- Closes a service opening in the side of a palletizing robot's cast base, against dust and damp. It carries no load.
- Datum: the centre of the opening, which is 84 mm wide and 40 mm high.
- The flat face round it is at least 139 mm wide and reaches 41 mm below the datum and 50 mm above.
- Six M5 threads, 10 mm deep, lie in that face at x = -58, 0 and 58 mm and y = ±31 mm.
- A ring of closed-cell foam lies between face and cover. It is 3 mm thick when free and seals when squeezed to 2 mm.
- Fitters open it by hand in a fruit-packing hall.
- 800 a year, at low cost.

The cover only has to press a soft foam ring evenly and keep its shape in a fitter's hands. A flat sheet does that, so there is no rim, bend or tool to pay for.

I laser-cut it from 2 mm S235. The outline is 136 x 80 mm with 6 mm corners, which stays inside the cast face on every side. It overlaps the opening by 26 mm at the ends and 20 mm above and below, so the foam has a broad seat.

Six holes of 5.5 mm match the threads and leave 0.5 mm of play for the base's tolerances. The screws stand at most 62 mm apart, a short span for 2 mm steel against foam. Their centres are 10 and 9 mm from the edges.

Tumbling takes off the sharp cut edges, and paint protects the steel from the damp.

The part in CadQuery (millimetres):

```python
"""Lug cover."""

import cadquery as cq

CLEAR = {3: 3.4, 4: 4.5, 5: 5.5, 6: 6.6, 8: 9, 10: 11, 12: 13.5, 16: 17.5, 20: 22}

COVER_T = 2
size = (136, 80)
screws = [(x, y) for x in (-58, 0, 58) for y in (-31, 31)]

cover = (
    cq.Workplane("XY")
    .rect(*size)
    .extrude(COVER_T)
    .edges("|Z")
    .fillet(6)
    .faces(">Z")
    .workplane(origin=(0, 0, COVER_T))
    .pushPoints(screws)
    .hole(CLEAR[5])
)

result = cover
```
